Inside a hollow robot joint, a thin wire tube turns beside an encoder board and must not wobble there. Design the piece that steadies it.

Datum: the joint's axis and the rear face of the encoder board. The tube carries a ball bearing, 15 × 21 × 4 mm, from 0.1 to 4.1 mm behind that face. Three hexagon spacers, 7 mm long, press on your piece from behind and carry the next board. Their M2.5 studs run forward through your piece and the encoder board on a 71 mm circle, at 30°, 150° and 270°.

Bundles of leads pass at 90°, 210° and 330° and need an open way. The finished drive is pushed through a 78.6 mm bore in its casting. The load is only the end of the tube, a few newtons. The bearing must be able to slide along. We need 900 a year.

A few newtons and three studs call for a flat three-armed plate. I laser-cut it from 3 mm aluminium sheet and then bore the centre, since a laser's edge is too rough for a bearing.

The bore is 21.01 mm, which lets the outer ring slide. The hub round it is 29 mm across, so 4 mm of metal stands outside the bearing. The arms are 7 mm wide and run straight to the studs, midway between the three bundles of leads. Fillets of 4 mm join them to the hub.

The stud holes are 3 mm for M2.5. That quarter millimetre each way lets the plate centre itself on the tube's bearing before the spacers are tightened, so the tube isn't forced off its axis. The rounded arm ends lie on a 78 mm circle, which passes the casting's bore.

CAD program (OpenSCAD, mm):

```openscad
// Tube spider large. z = 0 is its rear face, on which the spacers press; z = 3 lies against the encoder board's rear face.

$fn = 96;

slide = 0.01;
spider = 3;
spider_arm = 7;
pillar_angle = 30;
steady_outside = 21;  // of the wire tube, beside its encoder ring
pillar_circle = 71;

eps = 0.01;

module at_pillars() {
    for (k = [0:2])
        rotate(pillar_angle + 120 * k)
            translate([pillar_circle / 2, 0])
                children();
}

module spider_outline() {
    hub = steady_outside / 2 + 4;
    difference() {
        offset(r = -4) offset(delta = 4) {
            circle(hub);
            for (k = [0:2])
                rotate(pillar_angle + 120 * k)
                    hull() {
                        circle(d = spider_arm);
                        translate([pillar_circle / 2, 0])
                            circle(d = spider_arm);
                    }
        }
        at_pillars() circle(d = 3);
    }
}

difference() {
    linear_extrude(spider) spider_outline();
    translate([0, 0, -eps])
        cylinder(d = steady_outside + slide, h = spider + 2 * eps);
}
```
